This is the oil tank of a door operator and also its outer skin, so it has to look tidy in the weather for years. It is clamped lengthways by four M5 rods, which pass inside on a 68 mm square, between two gaskets 210 mm apart. The end pieces are 86 mm square with 9 mm corner radii, and the tank should run flush with them. Each has a locating pad, 79.6 mm square with 6.4 mm corners, that enters the tank by about 2 mm.

A motor 79 mm in diameter lies on the tank's axis, in oil that is not under pressure, and gives its heat off through the walls. The tank must be earthed from inside by a ring terminal under an M4 screw, reachable from one open end before that end is closed. Plan for 2,500 a year.

A constant section 210 mm long calls for an extrusion. Our own die in 6063 gives the outside, the corners and the earth point in one go; after that the tank is sawn and both ends are faced for the gaskets. Anodising protects it outdoors.

The wall is 3 mm. That makes the inside 80 mm, with 0.2 mm a side to the pads and 0.5 mm to the motor. An extrusion this wide is commonly held only to about 0.45 mm either way, and a narrow one, at 79.55 mm, would not go over the 79.6 mm pads. So the cutter that trims the rib must also open both mouths to at least 80 mm, 3 mm deep.

Welding or drilling an earth point would risk a leak, so the die adds an open screw port along the inside of the front wall: a 7.3 mm rib with a 3.3 mm bore, tapped M4 for 9 mm. It sits 26 mm above the axis, in the corner that the round motor leaves free, and clears it by 0.85 mm. The rib is cut back 3 mm at one end for the pad and 9 mm at the other for pad, lug and screw. Anodising insulates, so the lug's seat and the thread stay bare.

CAD program (FreeCAD, mm):

```python
"""Tank, stood on end: z runs along it from the end where the rib is cut back 3 mm; x points to the back of the tank as installed, and y to its top."""

import FreeCAD as App
import Part
from FreeCAD import Vector

SIDE, CORNER_R = 86, 9
HALF = SIDE / 2
STOCK = 1  # how far outside the face each cutting tool starts
PASSAGE = 3.3  # the screw port's bore, the core of its M4 thread
TANK_L = 210
TANK_WALL = 3
TANK_OUTSIDE, TANK_INSIDE = (SIDE, SIDE), (SIDE - 2 * TANK_WALL, SIDE - 2 * TANK_WALL)
BOND, BOND_RIB, BOND_SLIT = (-35.5, 26), 7.3, 1.7  # a screw port along the tank's inside takes its earth lead
BOND_FROM, BOND_TO = 3, TANK_L - 9  # cut back for the pad, and for the lug
BOND_TAP_D, BOND_TAP_DEPTH = 4, 9  # earth screw


def rounded_block(size, radius, z, height):
    """A block centred on the z axis, with its upright edges rounded."""
    block = Part.makeBox(size[0], size[1], height, Vector(-size[0] / 2, -size[1] / 2, z))
    upright = [e for e in block.Edges if e.BoundBox.ZLength > height / 2]
    return block.makeFillet(radius, upright)


def frame(outer, inner, radius, thickness):
    inner_radius = radius - (outer[0] - inner[0]) / 2
    outside = rounded_block(outer, radius, 0, thickness)
    inside = rounded_block(inner, inner_radius, -STOCK, thickness + 2 * STOCK)
    return outside.cut(inside)


def screw_port():
    """The open rib on the tank's front wall."""
    x, y = BOND
    length = BOND_TO - BOND_FROM
    root = x + HALF - TANK_WALL / 2  # reaches to the middle of the wall
    rib = Part.makeCylinder(BOND_RIB / 2, length, Vector(x, y, BOND_FROM))
    rib = rib.fuse(Part.makeBox(root, BOND_RIB, length, Vector(x - root, y - BOND_RIB / 2, BOND_FROM)))
    bore = Part.makeCylinder(PASSAGE / 2, length + 2 * STOCK, Vector(x, y, BOND_FROM - STOCK))
    slit = Part.makeBox(BOND_RIB, BOND_SLIT, length + 2 * STOCK, Vector(x, y - BOND_SLIT / 2, BOND_FROM - STOCK))
    return rib.cut(bore).cut(slit).removeSplitter()


tank = frame(TANK_OUTSIDE, TANK_INSIDE, CORNER_R, TANK_L)
tank = tank.fuse(screw_port()).removeSplitter()
earth_screw = Part.makeCylinder(BOND_TAP_D / 2, BOND_TAP_DEPTH + STOCK, Vector(*BOND, BOND_TO - BOND_TAP_DEPTH))

result = tank.cut(earth_screw)
Part.show(result)
```
